All gas enters and leaves a heated vacuum chamber through this pipe, and water that condenses in the cooler tubes beyond runs back through it. It starts flush with the inner face of the chamber's back wall, which is stainless steel 5 mm thick with a 12 mm hole, and passes level through a 22 mm hole in the insulation, 7 to 57 mm from that face. There a bought elbow with a 1/4 NPT female thread, its mouth 45 mm from the same face, takes 9 mm of the pipe and is tightened with a spanner; the joint at the wall must stay leak-tight at 1 mbar and 220 °C, and 400 are needed a year.

The wall, the elbow and the distance between them set the length, 45 + 9 = 54 mm. I turn the port from 304 stainless steel bar, which welds to the wall and stands hot vapour.

Its first 5 mm is a spigot of 11.8 mm that fills the wall's hole and ends flush inside. The tight weld goes there, so that no gap opens to the vacuum. Behind the wall the pipe steps up to 13.7 mm, the size of the elbow's thread. The step sets its depth before welding, and weld stitches round it take the twist of the spanner, which the inner weld then needn't bear alone.

The bore is 9.5 mm. In a level pipe of half that size a drop of water can close the whole bore and be blown into the chamber. Here it can run along the bottom with air above it. A wider bore would weaken the thread: at the tip its root is 11 mm, which leaves (11 − 9.5) / 2 = 0.75 mm of steel.

The part in build123d (millimetres):

```python
"""Chamber port. Welded tight and flush inside the back wall, and stitched at its shoulder against the spanner; its far end is 1/4 NPT."""

from build123d import *

NPT_4 = (13.7, 1.411)
LEAD_IN = 0.3
WALL = 5
BACK_Y = 330
REAR_Y = BACK_Y + WALL
PORT_BORE = 9.5
PORT_HOLE = 12
LEG_T = 2
SLAB = 50
SLAB_END = REAR_Y + LEG_T + SLAB
RISER_Y = SLAB_END + 10  # tubes rise in the cool gap behind the slabs
NPT_4_IN = 9
PORT_ELBOW_L = 22
PORT_END = RISER_Y - PORT_ELBOW_L + NPT_4_IN
UP = (Align.CENTER, Align.CENTER, Align.MIN)
CUT = Mode.SUBTRACT


def disc(d, z0, z1, at=((0, 0),), mode=Mode.ADD):
    with Locations(*[(x, y, z0) for x, y in at]):
        Cylinder(d / 2, z1 - z0, align=UP, mode=mode)


def bore(d, z0, z1, at=((0, 0),)):
    disc(d, z0, z1, at, CUT)


def turned(*outline, mode=Mode.ADD):
    """An outline of (diameter, z), revolved about z."""
    with BuildSketch(Plane.XZ) as half:
        Polygon(*[(d / 2, z) for d, z in outline], align=None)
    revolve(half.sketch, Axis.Z, mode=mode)


end, spigot = PORT_END - BACK_Y, PORT_HOLE - 0.2
with BuildPart() as port:
    turned((0, 0), (spigot - 2 * LEAD_IN, 0), (spigot, LEAD_IN), (spigot, WALL), (NPT_4[0], WALL), (NPT_4[0], end - 1), (NPT_4[0] - 2, end), (0, end))
    bore(PORT_BORE, 0, end)

result = port.part
```
